A crop sprayer breaks its liquid into drops with a spinning disc, and 24,000 discs are needed a year. The motor's spindle points down: 6 mm in diameter, with a flat 2.5 mm from its axis over the last 12 mm and an M3 thread in its end. Heights are from that end, upward. A fixed spout pours liquid down between 10 and 23 mm radius from a height of 8.8 mm; the cover round it is flat at 11.8 mm. The motor gives 0.08 N m, which must carry about 3 L/min at 16,000 rpm or 11 L/min near 4,300 rpm. Drops should leave the rim evenly all round. The liquid may be any crop chemical, and users change the disc with a hand tool.

Torque limits the diameter, since liquid flung off the rim takes torque with the square of the radius. At 62 mm across, 0.05 kg/s at 16,000 rpm needs 0.05 x 0.031² x 1,676 = 0.08 N m, the motor's rating. The rim then runs at 52 m/s.

Acetal is light, resists most crop chemicals and moulds accurately in two halves. Spinning stress at the bore is about 3 MPa at full speed, far below its strength.

The plate is 2 mm thick. Liquid lands mostly on its smooth middle and enters 24 channels between vanes that run from 18 to 30 mm radius. The vanes stand 3 mm high and 1.5 mm wide and bring the liquid up to speed. With the present spout, the drops don't leave evenly all round: liquid that slides freely from 18 mm reaches a vane's end at 30 mm in arccosh(30/18) = 1.1 rad, or 63° of turn, so a single fixed spout throws most of the spray to one side. Before the disc is made, the designer of the cover above must therefore replace the spout with a closed fixed ring round the spindle, no lower than 8.8 mm, that pours through 24 equal 1.5 mm holes, 15° apart at 13 mm radius. Their streams land 3.4 mm apart and run together on the 5 mm of smooth plate before the vanes. Six 3 mm holes have the same area, but their streams would land 13.6 mm apart and leave the rim in six bunches. The 24 holes pass 11 L/min at about 0.25 bar, and the tank's 50-mesh filter keeps out grit over 0.3 mm.

The hub is about 11 mm across and ends 0.8 mm below the spout, or the ring that takes its place. Its D-shaped bore fits the spindle's flat with 0.03 mm of play at its foot, which the mould's draft widens to 0.11 mm at its mouth, and one M3 screw from below holds the disc.

CAD program (CadQuery, mm):

```python
"""Atomiser disc. z = 0 on its underside, 2 mm below the spindle's end."""

import math
import cadquery as cq

SPINDLE_D = 6
SPINDLE_FLAT = 2.5
DISC_D = 62
DISC_HUB = 10


def lean(length, draft):
    return abs(length) * math.tan(math.radians(draft))


def flatted(d, flat, start, end, draft):
    """A round shaft or hole with one flat, that far from its axis; with draft it widens toward its end."""
    more = lean(end - start, draft)
    r, x = d / 2, flat
    y = math.sqrt(r * r - x * x)
    r_end, x_end = r + more, x + more
    y_end = math.sqrt(r_end * r_end - x_end * x_end)
    return (
        cq.Workplane("XY", origin=(0, 0, start))
        .moveTo(x, y)
        .threePointArc((-r, 0), (x, -y))
        .close()
        .workplane(offset=end - start)
        .moveTo(x_end, y_end)
        .threePointArc((-r_end, 0), (x_end, -y_end))
        .close()
        .loft(ruled=True)
    )


r = DISC_D / 2
disc = (
    cq.Workplane("XZ")
    .polyline([(0, 0), (r, 0), (r - 0.3, 2), (5.6, 2), (5.4, DISC_HUB), (0, DISC_HUB)])
    .close()
    .revolve(360, (0, 0), (0, 1))
    .edges(cq.selectors.RadiusNthSelector(1))
    .fillet(1)
)

# vanes, with the channels between them; a feed ring must pour inside them, at 13 mm radius
length, width, height = r - 1 - 18, 1.5, 3.5
narrowing = 2 * lean(height, 2)
vane = (
    cq.Workplane("XY", origin=(18 + length / 2, 0, 1.5))
    .rect(length, width)
    .workplane(offset=height)
    .rect(length - narrowing, width - narrowing)
    .loft(ruled=True)
)
for angle in range(0, 360, 15):
    disc = disc.union(vane.rotate((0, 0, 0), (0, 0, 1), angle))

disc = disc.cut(flatted(SPINDLE_D + 0.06, SPINDLE_FLAT + 0.03, 2, DISC_HUB, 0.6))
disc = disc.cut(cq.Workplane("XY").circle(3.4 / 2).extrude(2))

result = disc
```
